This part is the floor of a spraying drone's centre body and ties eight arm forks together. Measured from its centre, the forks lie at 22.5° from x and every 45° on; each takes four M4 screws, 156 and 172 mm out and 20 mm either side of its line, and two landing-gear bridges below share eight of those screws. A circuit board stands on four M3 screws at 62 mm radius, at 45° and every 90°, and M3 cable pillars stand at (136.5, -22) and (-136.5, 22). Grommets for 22 mm holes sit at (144, -8) and (-144, 8), and one for an 8 mm hole at (142, -30). In flight every fork pulls outward with 1.25 kN; a person leaning on one arm pushes its fork inward with 2.5 kN. It works outdoors among crop chemicals, and 200 are needed a year.

The forks load the plate in its own plane, so a flat sheet does the work and needs no ribs. I take 6061-T6, 2.28 mm thick, laser-cut and anodised against the chemicals.

The worst fork pushes with 2.5 kN through four screws. That is 625 N on a 4 × 2.28 mm bearing face, or 68 MPa, well within the alloy.

The outline is a plain disc of 186 mm radius. The outermost screw holes end 175.4 mm from the centre, so 10.6 mm of metal remains outside them.

All openings are round and go straight through, which lets one laser program cut the whole piece. Screw holes are 4.5 mm for M4 and 3.4 mm for M3. The tightest web lies between a 22 mm grommet hole and the pillar's hole beside it, at 3.2 mm. There is no central opening, since nothing has to pass there and the forks pull across the middle.

The part in build123d (millimetres):

```python
"""Lower plate."""

from build123d import *

ARMS = 8
FIRST_ARM = 22.5  # degrees from +x; the arms count anticlockwise from above
ARM_Z = 430  # arm axes above the ground
ROOT_R = 235  # from the centre to the fork's face on which its arm bears; FORK_SCREWS are measured from that face
CLEAR = {3: 3.4, 4: 4.5, 5: 5.5}
PLATE_R = 186
PLATE_T = 2.28
LEAD_AT = (144, -8)
LEAD_HOLE = 22
PAYLOAD_AT = (142, -30)
PAYLOAD_HOLE = 8
PILLAR_AT = (136.5, -22)
FORK_SCREWS = [(x, y) for x in (-79, -63) for y in (-20, 20)]
POWER_HOLE_R = 62
UP = (Align.CENTER, Align.CENTER, Align.MIN)


def arm_angle(k):
    return FIRST_ARM + k * 360 / ARMS


def on_arm(k, radius):
    return Pos(0, 0, ARM_Z) * Rot(0, 0, arm_angle(k)) * Pos(radius, 0, 0)


def point(place, x=0, y=0, z=0):
    return [round(v, 3) for v in (place * Pos(x, y, z)).position]


def ring(radius, count=4, start=45):
    return [tuple(point(Rot(0, 0, start + k * 360 / count), radius)[:2]) for k in range(count)]


EACH = range(ARMS)
ROOTS = [on_arm(k, ROOT_R) for k in EACH]
HALF_TURNS = [Rot(0, 0, 0), Rot(0, 0, 180)]
FORK_HOLES = [tuple(point(root, x, y)[:2]) for root in ROOTS for x, y in FORK_SCREWS]
LEAD_HOLES, PILLARS = ([tuple(point(turn, *at)[:2]) for turn in HALF_TURNS] for at in (LEAD_AT, PILLAR_AT))

with BuildPart() as plate:
    Cylinder(PLATE_R, PLATE_T, align=UP)
    with Locations(*FORK_HOLES):
        Hole(CLEAR[4] / 2)
    with Locations(*ring(POWER_HOLE_R), *PILLARS):
        Hole(CLEAR[3] / 2)
    with Locations(*LEAD_HOLES):
        Hole(LEAD_HOLE / 2)
    with Locations(PAYLOAD_AT):
        Hole(PAYLOAD_HOLE / 2)

result = plate.part
```
